Design the junction of a handheld instrument's air circuit, which runs at up to 25 kPa of vacuum. The datum is the board's top face, at the centre of a pressure transducer soldered there: 7 × 7 × 3.4 mm, with a 3 mm nose to 6.2 mm height and a 3 × 1 mm O-ring round it. Hoses of 2 mm bore arrive from the pump on one side and the sensor port on the other, both 8.9 mm up, and from a reservoir on the pump's side, 15.4 mm up. A vent valve plugs in from the port's side at 15.4 mm; its nose is 3 mm across and 5 mm long, its body 7.4 mm across, its shoulder 7 mm from the centre, and it seals with a 3 × 1.5 mm ring. Two 2.2 mm screws come up through the board, 7.5 mm to either side. The moulder's core pins may be fifteen times their thickness. Yearly need: 3,000.

All five connections share one pressure, so a single upright bore can join them. I set the body as a bridge over the transducer, with a leg on each side for a screw, which puts the upright directly on the transducer's nose and saves a hose.

Two galleries cross the upright at 8.9 and 15.4 mm, ending in three barbs with 2.5 mm crests for the 2 mm hose. The bores are about 1 mm. The longest small one runs 9.2 mm, about nine diameters, so its pin is safe.

The transducer's ring sits in a 4.6 mm bore and is squeezed 0.2 mm. The valve's ring has a gland 5.4 mm across and 2 mm deep, which squeezes it 0.3 mm, or 20%. Polypropylene tolerates damp air, and injection moulding makes the whole piece, parted through the barbs, with three slides for galleries, sockets and screw holes.

The part in build123d (millimetres):

```python
"""Manifold. Origin on the board. A bridge over the transducer; the upright bore joins the pump and port gallery to the reservoir and valve gallery."""

import math
from build123d import *

SMALL_PILOT_D = 1.7
BOARD_T = 1.2
BOARD_Z = 1.4
BOARD_TOP = BOARD_Z + BOARD_T
MANIFOLD_X, LOW_Z, HIGH_Z = 203, 11.5, 18
MANIFOLD_SCREWS = [(MANIFOLD_X, -7.5), (MANIFOLD_X, 7.5)]
BARB_L, BARB_D, BARB_CREST, AIR_D = 5, 2.2, 2.5, 1  # for hose of 2 bore
TRANSDUCER = (7, 7, 3.4)
VALVE_NOSE = 3
VALVE_SEAT = 7
CORD = 1.5
GLAND = (1.6 * CORD, 2)  # an O-ring's gland: how much wider than its spigot, how deep


def peg(x, y, d, tip, root, draft=0.7):
    """A drafted round along z: d across at its tip, wider at its root."""
    way = Plane((x, y, tip), z_dir=(0, 0, root - tip))
    if not draft:
        return Solid.make_cylinder(d / 2, abs(root - tip), way)
    return Solid.make_cone(d / 2, d / 2 + abs(root - tip) * math.tan(math.radians(draft)), abs(root - tip), way)


def rib(x0, x1, y0, y1, tip, root, draft=0.7):
    """A drafted block along z, to these sizes at its tip."""
    (y0, y1), more = sorted((y0, y1)), abs(root - tip) * math.tan(math.radians(draft))
    return Solid.make_loft([Wire.make_polygon([(x0 - m, y0 - m, z), (x1 + m, y0 - m, z), (x1 + m, y1 + m, z), (x0 - m, y1 + m, z)]) for z, m in ((tip, 0), (root, more))], True)


def turned(*profile):
    """A round about x from (x, diameter) corners."""
    return Solid.revolve(Face(Wire.make_polygon([(x, d / 2) for x, d in profile])), 360, Axis.X)


def barb(root, way):
    x = [root + way * v for v in (-1, 0.5 * BARB_L, BARB_L)]
    return turned((x[0], 0), (x[0], BARB_D), (x[1], BARB_D), (x[1], BARB_CREST), (x[2], BARB_D - 0.2), (x[2], 0))


def bore(x0, d0, x1, d1):
    return turned((x0, 0), (x0, d0), (x1, d1), (x1, 0))


seat, low, high = TRANSDUCER[2] + 0.2, LOW_Z - BOARD_TOP, HIGH_Z - BOARD_TOP
with BuildPart() as manifold:
    add([Rot(-90 * side, 0, 0) * rib(-2.3, 2.3, 0, -side * 7, 10, 0, 0.6) for side in (-1, 1)])
    add(rib(-3, 3, -3.9, 3.9, seat, -1, 1), mode=Mode.SUBTRACT)
    add([peg(0, 0, 7.4, seat, 7, 0), peg(0, 0, 5, high, 6, 0), Pos(0, 0, high) * turned((-2.6, 0), (-2.6, 4), (1, 7.2), (VALVE_SEAT, 7.2), (VALVE_SEAT, 0))])
    add([Pos(0, 0, low) * (bore(-3, 3.8, 3, 3.8) + barb(-3, -1) + barb(3, 1)), Pos(0, 0, high) * barb(-2.6, -1)])
    add([peg(0, 0, 4.6, seat + 1.2, seat - 1, 0), peg(0, 0, 3.3, 6.6, seat, 0.6), peg(0, 0, 2, high, seat, 0.6),
         *(peg(0, y, SMALL_PILOT_D, 6, -1, 0.2) for _, y in MANIFOLD_SCREWS)], mode=Mode.SUBTRACT)
    add([Pos(0, 0, low) * bore(0, AIR_D, way * (3 + BARB_L), AIR_D + 0.1) for way in (-1, 1)], mode=Mode.SUBTRACT)
    add([Pos(0, 0, high) * turned((-2.6 - BARB_L, 0), (-2.6 - BARB_L, AIR_D + 0.1), (1.6, AIR_D), (1.6, VALVE_NOSE + 0.2), (VALVE_SEAT - GLAND[1], VALVE_NOSE + 0.3),
                                  (VALVE_SEAT - GLAND[1], VALVE_NOSE + GLAND[0]), (VALVE_SEAT, VALVE_NOSE + GLAND[0]), (VALVE_SEAT, 0))], mode=Mode.SUBTRACT)

result = manifold.part
```
